- Viewing pane in the lid of a 60 W CO2 laser cutter. It must let the operator watch the cut and absorb stray light at 10.6 µm.
- Datum: middle of the lid's opening, x across, y front to back, measured level.
- The opening is 520 x 340 with 25 mm corners. The pane lies against the inside of the lid, a 1.2 steel sheet curved front to back at 2,800 outside radius.
- Eight M4 studs point inward at x 0 and ±272 with y ±182, and at x ±272 with y 0.
- Stiffening ribs inside the lid leave 720 across.
- Temperature varies by about 30 degrees; smoke settles on it.
- 300 a year.

Acrylic absorbs the CO2 wavelength strongly and stays clear to the eye, and an orange tint softens the glare of the cut. I use 3 mm sheet. How long it withstands a stray beam in one spot must be tested.

The pane laps the opening by 24 all round, which makes it 568 wide. The stud holes then lie in the middle of the lap, 12 from the edge.

Acrylic grows more than steel, by about 0.06 mm per metre and degree. Over 272 from the middle and 30 degrees that is 0.5. The holes are 5.5 on 4 mm studs, which gives 0.75 every way, so the pane can move instead of cracking.

Cast sheet is first heated to its forming temperature, lying flat and free to shrink. It is then laser-cut flat, and bent warm to the lid's inside radius of about 2,799. Cast acrylic shrinks by up to 2% when it is first heated so far: cut before that, the holes 272 from the middle could end up over 5 out and miss their studs. Pulled cold on to the studs, it would keep a lasting stress, and laser-cut acrylic edges can craze under that, above all when wiped with solvent.

CAD program (build123d, mm):

```python
"""Window. x runs from the middle of the opening, y from the lid's front to the rear, z up from the floor; the opening's middle is at y 320."""

import math
from build123d import *

HEIGHT = 1000
SKIN = 1.2
CLEAR = {3: 3.4, 4: 4.5, 5: 5.5, 6: 6.6, 8: 9, 12: 13.5}  # ISO 273 clearance holes
ROOF_R = 2800
CROWN_Y = 560
WINDOW_W, WINDOW_Y, WINDOW_LAP, WINDOW_T = 520, (150, 490), 24, 3
WINDOW_STUDS = [(i * (WINDOW_W + WINDOW_LAP) / 2, sum(WINDOW_Y) / 2 + j * (WINDOW_Y[1] - WINDOW_Y[0] + WINDOW_LAP) / 2) for i in (-1, 0, 1) for j in (-1, 0, 1) if i or j]


def roof_angle(y):
    return math.degrees(math.asin((CROWN_Y - y) / ROOF_R))


def on_roof(x, y, down=0):
    return Pos(x, CROWN_Y, HEIGHT - ROOF_R) * Rot(roof_angle(y), 0, 0) * Pos(0, 0, ROOF_R - down)


front, rear = WINDOW_Y[0] - WINDOW_LAP, WINDOW_Y[1] + WINDOW_LAP
with BuildPart() as window:
    with BuildSketch(on_roof(0, rear, SKIN + WINDOW_T / 2) * Rot(90, 0, 0)):
        Rectangle(WINDOW_W + 2 * WINDOW_LAP, WINDOW_T)
    revolve(axis=Axis((0, CROWN_Y, HEIGHT - ROOF_R), (1, 0, 0)), revolution_arc=roof_angle(front) - roof_angle(rear))
    with Locations(*[on_roof(x, y) for x, y in WINDOW_STUDS]):
        Cylinder(CLEAR[5] / 2, 20, mode=Mode.SUBTRACT)  # wide, for the acrylic to grow

result = window.part
```
